A low camera module runs on four small wheels behind a rail vehicle, and two people lift it onto the track. This is the beam across its front; 20 a year. Measure x from its middle.

The wheels run at x = ±753. Each hangs from an aluminium pad under the beam, 140 mm wide along the track, that begins at x = ±637. The pads get through threads, M8, tapped from below once they are welded on: at x = ±646 and ±664, 58 mm ahead of and behind the beam's centre line. Two lengthwise tubes, 60 mm wide, join the underside at x = ±293. End plates close the beam at x = ±770. Cameras and a towing plate are fixed to its upright faces.

One wheel may push up with 900 N. Expect rain and brake dust.

Two people lift the module, so the beam is aluminium: 150 × 50 × 3 mm box section in 6061-T6, 1,540 mm long and about 4.8 kg. Steel of the same size would weigh 9 kg more.

It lies flat. At 150 mm wide it carries the whole of each 140 mm pad, whose edges end within 2 mm of the side walls, so wheel loads go into the walls and not into the middle of a thin sheet. The upright faces are flat for the cameras and the towing plate.

The worst bending is at the lengthwise tubes: 900 N × 460 mm = 414 N m. The section modulus of 21.6 cm³ makes that 19 MPa.

Eight 10 mm holes in the lower wall stand over the pads' threads, so that the tap can run right through. Sawing and a drilling jig make the piece.

The model, in CadQuery:

```python
"""Front beam."""

import cadquery as cq

SIDES = (1, -1)
RELIEF = 10  # room for the tap's tip in the tube behind a pad
TUBE_WALL = 3
TUBE_R = 4
BEAM_X = 780
BEAM_W = 150
BEAM_H = 50
PLUG_T = 10
BRACKET_X = 637
BRACKET_BOLTS = [(x, s * 58) for x in (9, 27) for s in SIDES]


def box_tube(length, w, h):
    """Along X, about its middle."""
    outer = cq.Workplane("XY").box(length, w, h).edges("|X").fillet(TUBE_R)
    inner = (
        cq.Workplane("XY")
        .box(length, w - 2 * TUBE_WALL, h - 2 * TUBE_WALL)
        .edges("|X")
        .fillet(TUBE_R - TUBE_WALL)
    )
    return outer.cut(inner)


def beam():
    holes = (
        cq.Workplane("XY", origin=(0, 0, -BEAM_H / 2))
        .pushPoints([(s * (BRACKET_X + x), y) for s in SIDES for x, y in BRACKET_BOLTS])
        .circle(RELIEF / 2)
        .extrude(TUBE_WALL)
    )
    return box_tube(2 * (BEAM_X - PLUG_T), BEAM_W, BEAM_H).cut(holes)


result = beam()
```
